Two 30 x 47 x 9 mm ball bearings sit in the hub of a gear in a robot's elbow and carry a second shaft inside it. This part keeps their outer rings apart. The hub's bore is 46.99 mm, and the bearings and this part fill the 27 mm between its shoulder and a circlip. A separate spacer, 35 mm outside, sits between the inner rings and turns at another speed. The hub runs at up to 1,710 rpm in grease, and axial loads are small. Yearly need: 1,500.

Two 9 mm bearings in a 27 mm space leave 9 mm, so that is the length. It is the size that matters most: too long and the circlip won't go in, too short and the bearings can shift.

The ring is turned from C45 bar in one clamping and parted off. It needs no hardening, as it doesn't rub on anything.

The outside is 46.96 mm, 0.03 mm under the bore. It slides in by hand, yet stays centred, so that it can't hang to one side at speed. The bore is 41 mm. That gives a 3 mm wall and keeps the ring 3 mm clear of the inner spacer all round. Chamfers of 0.5 mm ease it into the hub and still leave about 2 mm of flat face against each bearing.

The part in build123d (millimetres):

```python
"""Outer gear spacer."""

import math
from collections import namedtuple
from build123d import *

PZ = (0, 0, 1)
Pad = namedtuple("Pad", "name way outline corner island stock", defaults=(10, None, 6))  # a milled face
Land = namedtuple("Land", "name way at outer inner stock", defaults=(0, 6))  # a round milled face
Seat = namedtuple("Seat", "name way at steps cored", defaults=(0,))  # a stepped bore: (diameter, depth), ...
Gland = namedtuple("Gland", "name way at ring")  # the groove for an O-ring: in a face, or with no way round a spigot
Groove = namedtuple("Groove", "name mouth floor start end")  # turned round z, from the diameter of its mouth to that of its floor
Round = namedtuple("Round", "outside inside", defaults=(None,))  # (radius, z) from the bottom up
Bearing = namedtuple("Bearing", "bore outside width")


def box_of(u0, u1, v0, v1):
    return [(u0, v0), (u1, v0), (u1, v1), (u0, v1)]


def stepped(z, *runs, edge=0.5, bore=False):
    """A turned outline from z up through (diameter, end), with its outside corners chamfered."""
    way, points = -1 if bore else 1, []
    for k, (d, end) in enumerate(runs):
        r = d / 2
        below, above = (way * (r - runs[j][0] / 2) if 0 <= j < len(runs) else r for j in (k - 1, k + 1))
        points += [(r - way * edge, z), (r, z + edge)] if below > edge else [(r, z)]
        points += [(r, end - edge), (r - way * edge, end)] if above > edge else [(r, end)]
        z = end
    return points


def bored(z, *runs, edge=0.5):
    return stepped(z, *runs, edge=edge, bore=True)


DRAFT = 1.5
LEAD_IN = 0.5
PLAY = 0.04
RING_SQUEEZE = 0.2
G1_8, G1_4 = 9.73, 13.16
PITCH = {3: 0.5, 4: 0.7, 5: 0.8, 6: 1, 8: 1.25, G1_8: 0.907, 10: 1.5, 12: 1.75, G1_4: 1.337, 16: 2, 20: 2.5}
B6906 = Bearing(30, 47, 9)
GEAR_SPACER_L = 9
SPACER_L = 50  # a longer spacer of the same outside and bore, used elsewhere in the robot
OUTER_SPACERS = {length: Round(stepped(0, (B6906.outside - PLAY, length)), bored(0, (41, length))) for length in (SPACER_L, GEAR_SPACER_L)}


def rounded(corners, radius=0):
    """A sketch of an outline; a corner may have a radius of its own as its third size."""
    with BuildSketch() as outline:
        Polygon(*(c[:2] for c in corners), align=None)
        for c in corners:
            if r := c[2] if len(c) > 2 else radius:
                fillet(outline.vertices().sort_by_distance((c[0], c[1], 0))[0], r)
    return outline.sketch


def prism(way, spots, length, radius=0, taper=DRAFT, edge=0):
    """An outline in space drawn out along way, with draft, and its far edge rounded. radius: one for all corners, or one each."""
    plane = Plane(spots[0], z_dir=way)
    radii = radius if isinstance(radius, list) else [radius] * len(spots)
    outline = rounded([(*tuple(plane.to_local_coords(Vector(s)))[:2], r) for s, r in zip(spots, radii)])
    with BuildPart() as part:
        with BuildSketch(plane):
            add(outline)
        extrude(amount=length, taper=taper)
        if edge:
            fillet(part.faces().sort_by(Axis((0, 0, 0), way))[-1].edges(), edge)
    return part.part


def spun(profile, at=(0, 0, 0), way=PZ):
    """A profile of (radius, height) turned about way."""
    with BuildPart() as part:
        with BuildSketch(Plane(Plane(at, z_dir=way).location * Plane.XZ.location)):
            add(rounded(profile))
        revolve(axis=Axis(at, way))
    return part.part


def turned(shape, *grooves):
    inside = shape.inside or [(0, shape.outside[0][1]), (0, shape.outside[-1][1])]
    with BuildPart() as part:
        add(spun([*shape.outside, *reversed(inside)]))
        for groove in grooves:
            add(chips(groove), mode=Mode.SUBTRACT)
    return part.part


def chips(cut):
    """What a machined feature takes away."""
    if isinstance(cut, Pad):
        taken = prism(cut.way, cut.outline, cut.stock, cut.corner, 0)
        return [taken - prism(cut.way, cut.island, cut.stock, 0, 0) if cut.island else taken]
    if isinstance(cut, Land):
        return [spun(box_of(cut.inner / 2, cut.outer / 2, 0, cut.stock), cut.at, cut.way)]
    if isinstance(cut, Gland):
        r, cord = cut.ring.bore / 2, cut.ring.cord
        return [spun(box_of(r, r + cord + 1, (RING_SQUEEZE - 1) * cord, 0), cut.at, cut.way) if cut.way else spun(box_of(r, r + cord, -(cord + 1) / 2, (cord + 1) / 2), cut.at)]
    if isinstance(cut, Groove):
        return [spun(box_of(*sorted((cut.floor / 2, cut.mouth / 2 + math.copysign(1, cut.mouth - cut.floor))), cut.start, cut.end))]
    if isinstance(cut, Seat):
        mouth = cut.steps[0][0] / 2
        profile, top = [(0, 6), (mouth + LEAD_IN, 6), (mouth + LEAD_IN, 0)], LEAD_IN
        for d, depth in cut.steps:
            profile, top = [*profile, (d / 2, -top), (d / 2, -depth)], depth
        return [spun([*profile, (0, -top)], cut.at, cut.way)]
    r = cut.d / 2
    profile = [(0, cut.sink[1]), (cut.sink[0] / 2, cut.sink[1]), (cut.sink[0] / 2, 0), (r, 0)] if cut.sink else [(0, 0), (r, 0)]
    profile.append((r, -cut.depth))
    if cut.kind == "tapped":
        profile += [(r - PITCH[cut.d] / 2, -cut.depth), (r - PITCH[cut.d] / 2, -cut.depth - 2 * PITCH[cut.d])]
    hole = spun([*profile, (0, profile[-1][1])], way=cut.way)
    return [Pos(spot) * hole for spot in cut.spots]


result = turned(OUTER_SPACERS[GEAR_SPACER_L])
```
